Above the deck of a survey boat, an electric actuator that lifts the sonar hangs midway between two upright 30 mm rails, 300 mm apart and tapped M10 in their top ends. Design the bridge across the rails. Two lugs, 8 mm thick, 36 mm wide and 30 mm apart, are welded under its middle to hold the actuator's pin, which pushes or pulls with up to 2 kN. A cover leaves a room of 400 x 140 mm around it, in damp salt air. Yearly need: ten.

This is a beam on two supports with its load in the middle: 2,000 × 300 / 4 = 150 Nm. A plate 70 mm wide and 15 mm thick takes that at 57 MPa and gives 0.3 mm. With 10 mm it would still hold, at 129 MPa, but would give 1 mm, and the actuator would rock the rails' tops.

The width follows from the lugs, which measure 46 mm over their outer faces; 12 mm remains on each side for the weld. The length of 340 mm leaves 20 mm beyond each screw's centre.

I cut it from stainless 316 plate, so that the lugs weld on without a change of metal. Two 11 mm holes take the M10 screws, with play for the rails' pitch. It is passivated after welding.

The part in build123d (millimetres):

```python
"""Crosshead."""

from build123d import *

POOL_X = 2825
LIFT_Y = -95
GUIDE_PITCH = 300
CROSSHEAD_T = 15
BELOW = (Align.CENTER, Align.CENTER, Align.MAX)


def grid(place, dx, dy, nx=2, ny=2):
    return [place * Pos((i - (nx - 1) / 2) * dx, (j - (ny - 1) / 2) * dy) for i in range(nx) for j in range(ny)]


def lifted(places, z):
    return [p * Pos(0, 0, z) for p in places]


def holes(frame, places, d, depth=60, start=5):
    """Holes down the z axes of places, in the piece that stands at frame."""
    with Locations(*(frame.inverse() * p * Pos(0, 0, start) for p in places)):
        Cylinder(d / 2, depth + start, align=BELOW, mode=Mode.SUBTRACT)


LIFT = Pos(POOL_X, LIFT_Y)
GUIDES = grid(LIFT, GUIDE_PITCH, 0, 2, 1)

with BuildPart() as plate:
    with BuildSketch():
        RectangleRounded(GUIDE_PITCH + 40, 70, 10)
    extrude(amount=CROSSHEAD_T)
    holes(LIFT, lifted(GUIDES, CROSSHEAD_T), 11)

result = plate.part
```
